Clamps one cable core of 1.5 to 2.5 mm², solid or stranded, to a copper bar in a 16 A plug. Heights are from the bar's underside, z = 0.
- The bar is 5 mm wide and 1 thick, and passes through the terminal.
- An M3 x 6 screw stands on the bar's top, so its head's underside stays at z = 7. The screw must not touch the core.
- Tightening at 0.5 N·m pulls with about 800 N.
- The pocket is 7.6 mm wide and 7 long, with 9 mm free below the bar.
- The core comes in along the bar, under it, pushed in blind by an installer.
- Delivered open. 100,000 a year.

If the screw stands on the bar and mustn't touch the core, the terminal itself has to travel. It is a cage round the bar: turning the screw draws it up, and its floor clamps the core against the bar.

The cage is folded from 1 mm strip, 6.5 mm wide, of HC420LA, a cold-rolled steel that yields at 420 MPa or more. It measures 7.3 mm outside and 5.3 inside, so the pocket keeps it from turning. Open, it offers the core 3.5 mm of height. Even fully raised, its top reaches z = 6.75 and stays under the screw's head.

One layer of strip would give only two threads of M3. Both ends are therefore folded over each other and tapped together, for four. The sides carry 800 / (2 × 6.5) = 62 MPa, but the floor bends much harder between them. Even held firmly at both sides, it has to bear 800 × 5.3 / 8 = 530 N·mm. Mild steel strip yields at 280 MPa at most, so a floor of it would fold at 280 × 6.5 × 1² / 4 = 455 N·mm, and sag before the screw is tight. In HC420LA it bears 420 × 6.5 × 1² / 4 = 683 N·mm. The bends, 0.5 mm in inner radius, are tight for this steel, so the strip is folded across its rolling direction. Tightening has to be tested all the same. Zinc keeps off rust.

CAD program (build123d, mm):

```python
"""Terminal. A rising cage for 1.5 to 2.5 mm2, drawn open: its screw bears on the bar, and draws the core up against the bar's underside.

Here z = 0 is the cage's own underside; the bar's underside is at z = 4.5.
"""

from build123d import *

DRAFT = 0.5
OPENING = 3.5
CAGE_T, CAGE_W = 1, 6.5  # of HC420LA: in mild steel the floor would fold
CAGE_SIDES = [(2.15, 90, 0.5), (4.75, 90, 0.5), (5, 0, 0)], [(2.15, 90, 0.5), (3.7, 90, 0.5), (4.45, 0, 0)]  # their ends lap, to take the thread


def level(z):
    return Plane.XY.offset(z)


def drafted(sketch, plane, depth, draft=DRAFT, mode=Mode.ADD):
    """Extrudes a sketch from a plane, either way, narrowing by the draft."""
    solids = [Solid.extrude_taper(f, (0, 0, abs(depth)), draft) if draft else Solid.extrude(f, (0, 0, abs(depth))) for f in sketch.faces()]
    add([plane * (s if depth > 0 else s.mirror(Plane.XY)) for s in solids], mode=mode)


def posts(places, size, z0, z1, draft=DRAFT, mode=Mode.ADD):
    """Bosses (size: a diameter) or ribs (size: width, length) that narrow from z0 to z1."""
    with BuildSketch() as section:
        with Locations(*places):
            Rectangle(*size) if isinstance(size, tuple) else Circle(size / 2)
    drafted(section.sketch, level(z0), z1 - z0, draft, mode)


def holes(places, size, z0, z1, draft=0):
    posts(places, size, z0, z1, draft, Mode.SUBTRACT)


def bent_strip(steps, thickness, width):
    """A strip that starts along x on z = 0 and bends up."""
    with BuildPart() as p:
        with BuildSketch(Plane.XZ):
            with BuildLine():
                point, heading = Vector(0, thickness / 2), 0
                for flat, angle, radius in steps:
                    line = PolarLine(point, flat, heading)
                    if angle:
                        point, heading = JernArc(line @ 1, line % 1, radius + thickness / 2, angle) @ 1, heading + angle
            trace(line_width=thickness)
        extrude(amount=width / 2, both=True)
    return p.part


with BuildPart() as p:
    add([bent_strip(CAGE_SIDES[0], CAGE_T, CAGE_W), bent_strip(CAGE_SIDES[1], CAGE_T, CAGE_W).mirror(Plane.YZ)])
    holes([(0, 0)], 3, CAGE_T + OPENING, 10)  # M3

result = p.part
```
